Six keys on a robot's control compartment each free one brake, and this part has to pass a finger's push to the switches inside while keeping water out. The compartment's 4 mm lid has six 13.5 mm holes in a line, 20 mm apart. Measured from the lid's outer face, the circuit board lies 14 mm inside, and the tact switch under each hole takes up the 5.5 mm next to it.

A guard covers the row. Its face is 10 mm above the lid, and the keys must stay below it. Round each hole it presses down with a collar, 13.9 mm inside and 17.4 mm outside, that ends 1.4 mm above the lid. Measured from the hole centres, 12 mm are free on one side of the row, 12.5 mm on the other and 20 mm beyond each end. The robot is hosed down. 800 are needed a year.

Six separate buttons would need six seals, so I make one strip that covers every hole. Silicone stays flexible when wet or cold, and it can be pressed in one mould with keys and stems in place.

The strip is 22 mm wide, 122 mm long and 1.5 mm thick. The guard's collars leave 1.4 mm, so they squeeze it by 0.1 mm round each hole. A moulded strip can come out 0.15 mm too thin, so the squeeze alone can't be trusted to keep water out: the strip has a self-adhesive back, which seals it to the lid all round each hole. Each key is 9 mm across at its tip. Inside the 13.5 mm hole that leaves a ring of strip about 2 mm wide, which flexes as the key sinks. The keys rise 7 mm, so they stay 3 mm below the guard's face.

Below the strip, a stem reaches 8 mm inward from the lid's outer face and ends 0.5 mm short of the switch, whose 5.5 mm begin at 8.5 mm. It tapers to 5 mm across, which helps it out of the mould and keeps it clear of the hole's edge. A stem of 8.5 mm would have no gap to the switch: a few tenths of a millimetre too much in stem or switch can then hold the switch down, so that a brake stays free and the arm can drop. With the gap, a key sinks 0.5 mm before its stem meets the switch. The pressing force is to be tested on samples.

The model, in OpenSCAD:

```openscad
/*
Keypad. Six brake release keys on one silicone strip; each sinks into its hole in the lid, and its stem presses a switch.

z = 0 is the lid's outer face, and z runs inward, so the keys point to -z. The first hole's centre is at x = 142, y = 430.
*/

$fn = 96;

BUTTONS = [for (k = [0:5]) [142, 430 + 20 * k]];
BAY_LID = 4;
STANDOFF = 10;
SWITCH = 5.5;      // height of a switch on the board
SWITCH_GAP = 0.5;  // the gap that keeps a resting stem off it

function polar(radius, angles, at = [0, 0]) =
    [for (a = angles) at + radius * [cos(a), sin(a)]];

// A cast boss, d across at its top.
module boss(at, d, root, top, edge = 3, draft = 3) {
    height = abs(top - root);
    centre = [d / 2 - edge * tan((90 - draft) / 2), height - edge];
    steps = 24;
    rounding = [for (i = [0:steps]) draft + (90 - draft) * i / steps];

    translate([at[0], at[1], root])
        mirror([0, 0, top < root ? 1 : 0])
            rotate_extrude()
                polygon(concat(
                    [[0, 0], [d / 2 + height * tan(draft), 0]],
                    polar(edge, rounding, centre),
                    [[0, height]]
                ));
}

module keys() {
    translate([0, 0, -1.5])
        linear_extrude(1.5)
            hull()
                for (p = [BUTTONS[0], BUTTONS[len(BUTTONS) - 1]])
                    translate(p) circle(r = 11);

    for (p = BUTTONS) {
        boss(p, 9, -1, -7, 1.5);
        boss(p, 5, -1, BAY_LID + STANDOFF - SWITCH - SWITCH_GAP, 0.5);
    }
}

keys();
```
